Inside the shears' turning head, this part passes the pull of a central rod to a drive pin at the side. The datum is the centre of the rod's ball head, x back, z up, with the shears open.

The rod is 5 mm thick with a 10 mm ball, pulls back with up to 600 N, tilts 4° and turns. It goes in from the front and is set with a 4 mm key from there. The drive pin, 5 mm thick, stands at x = -2, y = 17 and reaches up to z = 5; a blade at z = -23.4 loads it with 540 N along x. A return spring, 13.5 mm outside, pushes forward at x = 4.5 with 53 to 67 N.

The acetal head guides the part in a bore that starts at x = 1 and tapers from 19.4 to 18.5 mm over 42 mm, slotted at the side for an arm. Travel is 9 mm, plus 1.2 mm for setting. It runs greased, often wet. 100,000 a year.

The drive pin decides the material. It sits 14.5 mm deep in the arm and is loaded 13.9 mm below it, so the pressure at the hole's mouth peaks at 540 x (4 x 14.5 + 6 x 13.9) / (5 x 14.5²), about 72 MPa. Acetal would yield; PA6-GF30 holds.

The same load tries to tilt the part in its bore. A long skirt round the spring therefore runs back to x = 33, which gives 31 mm of guidance when open. It tapers with the bore and has 0.15 mm of play a side at the end of the stroke and 0.24 mm when open, as nylon swells in the wet.

The ball goes in through a 10.6 mm front hole, which also admits the key, and rests on a spherical seat: 600 N on about 46 mm² is 13 MPa. The arm is 10 mm wide and 17 mm deep at the pin, with a slim core hole that leaves it stiff in torsion. It is moulded along its axis, hollow from both ends; a side core from below forms the arm's two holes.

The model, in FreeCAD:

```python
"""Plunger. Here x = 0 lies 24.5 mm behind the centre of the rod's ball."""

from math import radians, tan
import FreeCAD as App
import Part
from FreeCAD import Vector

PLAY = 0.2
DRAFT = 0.6
SLOPE = tan(radians(DRAFT))
EDGE_R = 0.8
PLUNGER_R, NOSE_X, NOSE_BORE, NOSE_EDGE = 9.5, -31.5, 10.6, 1.3
ARM_R = 5
ARM_FALL = 7
PIN_X, PIN_Y = NOSE_X + ARM_R, 17
ARM_CORE_Y, ARM_CORE_D, ARM_CORE_L = 8.8, 3.4, 15
SKIRT_END = 8.5
BALL_X, BALL_R, BALL_PLAY = -24.5, 5, 0.15
SPRING_X, SPRING_SEAT_R, SPRING_BOSS_R = -20, 7.1, 5
PIN_D = 5
ROD_D = 5

ORIGIN = Vector(0, 0, 0)
X_AXIS = Vector(1, 0, 0)


def turned(*corners, angle=360):
    """A profile of (x, radius) corners, revolved about X."""
    points = [Vector(x, radius, 0) for x, radius in corners]
    return Part.Face(Part.makePolygon(points + points[:1])).revolve(ORIGIN, X_AXIS, angle)


# Nose and side arm
front, back = PIN_X - ARM_R - 1, PIN_X + ARM_R + 1
rim = PLUNGER_R - (ARM_R + 1) * SLOPE
nose = turned((front, 0), (front, rim), (PIN_X, PLUNGER_R), (back, rim), (back, 0), angle=180 + ARM_FALL)
nose = nose.rotated(ORIGIN, X_AXIS, 90 - ARM_FALL)

# The arm is flat below and falls towards its end above
section = Part.makePolygon([
    Vector(front, 0, -rim), Vector(PIN_X, 0, -PLUNGER_R), Vector(back, 0, -rim),
    Vector(back, 0, rim), Vector(PIN_X, 0, PLUNGER_R), Vector(front, 0, rim),
    Vector(front, 0, -rim),
])
bar = Part.Face(section).extrude(Vector(0, 2 * PIN_Y, 0))
arm = bar.common(bar.rotated(ORIGIN, X_AXIS, -ARM_FALL))

sides = Part.makePolygon([
    Vector(NOSE_X, PIN_Y, -20), Vector(NOSE_X, -PIN_Y, -20),
    Vector(PIN_X + ARM_R, -PIN_Y, -20), Vector(PIN_X + ARM_R, PIN_Y, -20),
])
tip = Part.Arc(
    Vector(PIN_X + ARM_R, PIN_Y, -20), Vector(PIN_X, PIN_Y + ARM_R, -20), Vector(NOSE_X, PIN_Y, -20)
).toShape()
outline = Part.Face(Part.Wire(sides.Edges + [tip])).extrude(Vector(0, 0, 40))
part = nose.fuse(arm).removeSplitter().common(outline).removeSplitter()

# Round the front and back rims, not the upright edges or the ridge between the drafts
rims = [
    edge for edge in part.Edges
    if abs(edge.CenterOfMass.x - PIN_X) > 1 and edge.BoundBox.YLength > 1
]
part = part.makeFillet(NOSE_EDGE, rims)

# Skirt round the spring, front hole and ball seat
end = PLUNGER_R - (SKIRT_END - EDGE_R - PIN_X) * SLOPE
part = part.fuse(
    turned((PIN_X, 0), (SPRING_X + 2, 0), (SPRING_X + 2, SPRING_BOSS_R - 0.3), (SPRING_X, SPRING_BOSS_R),
           (SPRING_X, SPRING_SEAT_R), (SKIRT_END, SPRING_SEAT_R + 0.3), (SKIRT_END, end - 0.3), (SKIRT_END - EDGE_R, end),
           (PIN_X, PLUNGER_R))
).removeSplitter()
part = part.cut(
    turned((NOSE_X, 0), (0, 0), (0, ROD_D / 2 + 1.2), (BALL_X, ROD_D / 2 + 0.65), (BALL_X, BALL_R + PLAY),
           (NOSE_X, NOSE_BORE / 2))
)
part = part.cut(Part.makeSphere(BALL_R + BALL_PLAY, Vector(BALL_X - BALL_PLAY, 0, 0), X_AXIS))

# Hole for the blade pin, and a core hole slim enough to leave the arm stiff in torsion
part = part.cut(Part.makeCylinder(PIN_D / 2, 30, Vector(PIN_X, PIN_Y, -15)))
part = part.cut(
    Part.makeCone(ARM_CORE_D / 2, ARM_CORE_D / 2 - ARM_CORE_L * tan(radians(1)), ARM_CORE_L,
                  Vector(PIN_X, ARM_CORE_Y, -PLUNGER_R))
)

result = part.removeSplitter()
Part.show(result)
```
